Under a fire robot's 6 mm deck lid, this part turns 40 L/s of water from a level supply pipe up into the water cannon; it is proof-tested at 1.2 MPa, and 120 are needed a year. From the cannon's axis at the lid's underside, the pipe comes in from the rear with its axis 52 mm down; its 71.7 mm end, with two O-rings, stops 101.5 mm behind the axis, slides 2.5 mm each way and rocks 1°. The cannon's 75.9 mm spigot with an O-ring reaches 10 mm below the lid, its foot is held by four M16 screws on a 145 mm circle at 45°, which reach 18 mm below the lid, and two M6 countersunk screws come through the lid 72.5 mm to each side; beams stand 122 mm to either side.

At 40 L/s a 64 mm bore carries 12.4 m/s, so the turn should be a smooth curve. Bores drilled from a block would meet in a sharp corner. A sand casting in A356 with a core gives the curve, and one pattern is enough for 120 a year.

The pipe's axis is only 52 mm down. A 10 mm straight and a bend of 42 mm radius use all of it. The wall is 8 mm.

- **Top flange:** 185 mm across and at least 18 mm thick, tapped for the M16 screws. They clamp foot, lid and elbow together. Two M6 threads hold the elbow to the lid until then.
- **Spigot socket:** 76 mm, 11 mm deep.
- **Pipe socket:** 72 mm, 26 mm deep, in a 90 mm collar. The pipe enters 23.5 mm and keeps its 2.5 mm of slide.

The collar's 9 mm wall sees about 5 MPa at proof pressure. Flange faces and sockets are machined; the backs lean 1.5° so that the pattern draws. On their own, the top flange's rim and the collar would leave a groove above the pipe, 1.8 mm wide at its narrowest and 5 mm deep, which is too thin for the sand to stand in. A saddle that joins flange, pipe and collar fills it. Slopes at least 3 mm high and wide fill the corners where flange and collar would otherwise meet the pipe sharply. In a square corner such a slope lays 2.1 mm of metal over the root, where a 3 mm round lays 1.2 mm. Saddle and slopes narrow away from the parting, so the pattern still draws.

CAD program (FreeCAD, mm):

```python
"""Deck elbow. The origin lies on the cannon's axis at the lid's underside; z points down and x rearward."""

import FreeCAD as App
import Part
from FreeCAD import Vector
from math import cos, radians, sin, tan

PITCH = {3: 0.5, 4: 0.7, 5: 0.8, 6: 1, 8: 1.25, 10: 1.5, 16: 1.5, 20: 1.5}  # only M6 is looked up here; the foot's M16 threads are coarse, pitch 2
DECK_Z = 530
LID_T = 6
LID_Z = DECK_Z - LID_T
BORE = 64
PIPE_D = 80
SPIGOT_D = 76
SPIGOT_L = 10
FOOT_D, FOOT_T, FOOT_BOLT_R = 185, 18, 72.5  # DN65 PN16
SUPPLY_Z = 472
SUPPLY_D = 72
SUPPLY_SOCKET = 26
DECK_ELBOW_R, DECK_ELBOW_L, DECK_ELBOW_SCREWS = 42, 125, [(0, -FOOT_BOLT_R), (0, FOOT_BOLT_R)]
UP = Vector(0, 0, 1)
DOWN = Vector(0, 0, -1)
REAR = Vector(1, 0, 0)
RIGHT = Vector(0, 1, 0)


def at(point, z=UP, x=REAR):
    """A place with its own z, and x, along the given directions."""
    return App.Placement(Vector(*point), App.Rotation(x, z.cross(x), z, "ZXY"))


def polar(r, angle):
    return r * cos(radians(angle)), r * sin(radians(angle))


def circle_of(r, count, start=0):
    return [polar(r, start + 360 * k / count) for k in range(count)]


def outline(*corners, x=0):
    """A closed face through corners (y, z), square to the x axis."""
    points = [Vector(x, y, z) for y, z in corners]
    return Part.Face(Part.makePolygon(points + points[:1]))


def spots(points, z=0):
    return [at((x, y, z)) for x, y in points]


def holes(body, places, d, depth):
    for place in places:
        drill = Part.makeCylinder(d / 2, depth, Vector(0, 0, -depth))
        body = body.cut(drill.transformed(place.toMatrix()))
    return body


def tapped(body, places, size, depth):
    """Blind threads, drilled three pitches deeper."""
    body = holes(body, places, size, depth)
    return holes(body, places, size - PITCH[size], depth + 3 * PITCH[size])


def socket(body, place, d=SPIGOT_D, depth=SPIGOT_L + 1):
    """A bored socket for a spigot or a pipe's end, with its lead-in."""
    body = holes(body, [place], d, depth)
    lead_in = Part.makeCone(d / 2, d / 2 + 1, 1, Vector(0, 0, -1))
    return body.cut(lead_in.transformed(place.toMatrix()))


def pipe_bend(d, first, radius, last):
    """A round bar that rises along z, bends toward +x and runs on."""
    disc = Part.Face(Part.Wire(Part.makeCircle(d / 2, Vector(0, 0, first[1]))))
    centre = Vector(radius, 0, first[1])
    rise = disc.extrude(DOWN * (first[1] - first[0]))
    turn = disc.revolve(centre, RIGHT, 90)
    run = disc.rotated(centre, RIGHT, 90).extrude(REAR * last)
    return rise.multiFuse([turn, run]).removeSplitter()


def cast_flange(place, d, thickness):
    """A flange behind the place. Its back leans away from the parting, which holds the place's x and z."""
    r, back = d / 2 + 1, -thickness - 1.5
    lean = r * tan(radians(1.5))
    wedge = outline((-r, 0), (r, 0), (r, back), (0, back - lean), (-r, back), x=-r).extrude(REAR * (2 * r))
    flange = wedge.common(Part.makeCylinder(d / 2, 80, Vector(0, 0, -50)))
    return flange.transformed(place.toMatrix())


DECK_ELBOW_DROP = LID_Z - SUPPLY_Z
DECK_ELBOW_FACE = at((DECK_ELBOW_L, 0, DECK_ELBOW_DROP), REAR, UP)


def deck_elbow_way(d, past):
    return pipe_bend(d, (-past, DECK_ELBOW_DROP - DECK_ELBOW_R), DECK_ELBOW_R, DECK_ELBOW_L - DECK_ELBOW_R + past)


def deck_elbow_body():
    pipe = deck_elbow_way(PIPE_D, 0)
    foot = cast_flange(at((0, 0, 0), DOWN), FOOT_D, FOOT_T - 1.5)
    collar = cast_flange(DECK_ELBOW_FACE, 90, SUPPLY_SOCKET + 2)
    # Slopes from the backs of flange and collar down to the pipe
    foot_slope = Part.makeCone(48, 36, 12, Vector(0, 0, 16))
    collar_slope = Part.makeCone(36.75, 44.75, 8, Vector(0, 0, -37)).transformed(DECK_ELBOW_FACE.toMatrix())
    # A saddle fills the groove between the flange's rim and the collar; its rear end slopes from the rim down to the collar
    saddle = outline((-30, 1), (30, 1), (40, 18), (30, 34), (-30, 34), (-40, 18)).extrude(REAR * DECK_ELBOW_L)
    saddle = saddle.common(Part.makeCone(88.5, 124.5, 36))
    body = pipe
    for piece in (foot, collar, foot_slope, collar_slope, saddle):
        body = body.fuse(piece).removeSplitter()
    return body


def make_deck_elbow():
    elbow = deck_elbow_body().cut(deck_elbow_way(BORE, 1))
    elbow = socket(elbow, at((0, 0, 0), DOWN))
    elbow = socket(elbow, DECK_ELBOW_FACE, SUPPLY_D, SUPPLY_SOCKET)
    elbow = tapped(elbow, [at((x, y, 0), DOWN) for x, y in DECK_ELBOW_SCREWS], 6, 12)
    elbow = holes(elbow, spots(circle_of(FOOT_BOLT_R, 4, 45), FOOT_T + 3), 16, FOOT_T + 3)
    return elbow.removeSplitter()


result = make_deck_elbow()
Part.show(result)
```
